- Four a year are needed, one for each foot of a walking robot; left and right must be the same piece.
- It links the force sensor under the ankle to four rubber mounts, and carries two electronics boxes at the heel.
- Datum: the ankle's vertical axis; x outward, y toward the heel, in mm.
- Sensor, on top: 80 diameter, centred on the datum, with M5 threads at 0, 90, 180 and 270 degrees on a 66 circle.
- Mounts: at x −40 and 66, y −105 and 44. Each has a 14 diameter neck that passes the plate, a 26 diameter body below and a 20 diameter rebound ring above.
- Boxes, on top: x 42 to 90 and −70 to −42, both y 62 to 100. M3 threads at x 66 and −56, y 70 and 92.
- Room: x −74 to 100, forward to y −140; 12 mm free below. Three posts of the foot cover, 9 diameter, stand up through this room: at x −62 and 88, y −95, and at x 13, y −140.
- Worst landing: the front mounts together push up with 1,930 N, the rear ones pull down with 510 N.

Bending ahead of the sensor governs this plate. A window there saves weight and leaves 71 mm of width at its rear corners. There, 44 mm from the front mounts, 1,930 N × 44 mm on 71 × 6² / 6 = 426 mm³ gives 199 MPa. A 4 mm plate would see 450 MPa, near yield, so I take 6 mm of 7075-T6.

It is milled to a 134 mm wide body that broadens at the heel to x −70 and 90, under the two boxes. The mounts' necks get 14 mm holes, which leave a 6 mm ledge for the mount's body below and 3 mm for the rebound ring above.

Sensor and boxes are screwed from below through plain holes. The M5 heads are 5 mm high and fit the 12 mm gap. A 40 mm hole under the sensor and two more windows lighten it. Both faces are flat, so it turns over for the other foot.

The part in FreeCAD (millimetres):

```python
"""Foot plate."""

import math
import FreeCAD as App
import Part
from FreeCAD import Vector

ANKLE_Z = 145
THIN_PLATE = 6


def polar(radius, degrees):
    return radius * math.cos(math.radians(degrees)), radius * math.sin(math.radians(degrees))


def circle_of(diameter, count, start=0):
    return [polar(diameter / 2, start + k * 360 / count) for k in range(count)]


def grid(us, vs):
    return [(u, v) for u in us for v in vs]


def outline(*corners):
    """A face through corners (u, v, radius)."""
    path = []
    for before, corner, after in zip(corners[-1:] + corners[:-1], corners, corners[1:] + corners[:1]):
        at = Vector(corner[0], corner[1], 0)
        back = (Vector(before[0], before[1], 0) - at).normalize()
        on = (Vector(after[0], after[1], 0) - at).normalize()
        radius = corner[2]
        half = math.acos(back.dot(on)) / 2
        reach = radius / math.tan(half)
        mid = at + (back + on).normalize() * (radius / math.sin(half) - radius)
        path.append((at + back * reach, mid, at + on * reach))
    edges = []
    for (start, mid, end), (following, _, _) in zip(path, path[1:] + path[:1]):
        edges.append(Part.Arc(start, mid, end).toShape())
        edges.append(Part.LineSegment(end, following).toShape())
    return Part.Face(Part.Wire(edges))


def window(u0, u1, v0, v1, radius):
    return outline((u0, v0, radius), (u1, v0, radius), (u1, v1, radius), (u0, v1, radius))


def pad(z, amount, face):
    """Extrudes a face toward +z, from height z."""
    return face.extrude(Vector(0, 0, amount)).translated(Vector(0, 0, z))


CLEARANCE = {3: 3.4, 5: 5.5}

PAD_T = 4
SOLE_T = 5
BUSH_HEIGHT = 12
BUSH_NECK = 14
SOLE_Z = PAD_T + SOLE_T - ANKLE_Z  # the sole plate's top
FOOT_PLATE_Z = SOLE_Z + BUSH_HEIGHT
HEEL_Y = 100
BUSHES = grid((-40, 66), (-105, 44))
HEEL_BOXES = {"Force amplifier": (42, 90), "Foot inertial unit": (-70, -42)}
SENSOR_BOTTOM_SCREWS = circle_of(66, 4)


def heel_screws(name):
    return grid([sum(HEEL_BOXES[name]) / 2], (70, 92))


def hole(diameter, u=0, v=0):
    return Part.makeCylinder(diameter / 2, THIN_PLATE, Vector(u, v, FOOT_PLATE_Z))


plate = pad(FOOT_PLATE_Z, THIN_PLATE, outline(
    (-54, -119, 12), (80, -119, 12), (80, 30, 10), (90, 62, 10),
    (90, HEEL_Y, 4), (-70, HEEL_Y, 4), (-70, 62, 10), (-54, 30, 10)))

windows = [window(-22, 38, 50, 90, 8), window(46, 68, -32, 22, 8), window(-20, 46, -108, -58, 8)]
cuts = [pad(FOOT_PLATE_Z, THIN_PLATE, face) for face in windows]
cuts.append(hole(40))
cuts += [hole(BUSH_NECK, *p) for p in BUSHES]
cuts += [hole(CLEARANCE[5], *p) for p in SENSOR_BOTTOM_SCREWS]
cuts += [hole(CLEARANCE[3], *p) for name in HEEL_BOXES for p in heel_screws(name)]

result = plate.cut(cuts)
Part.show(result)
```
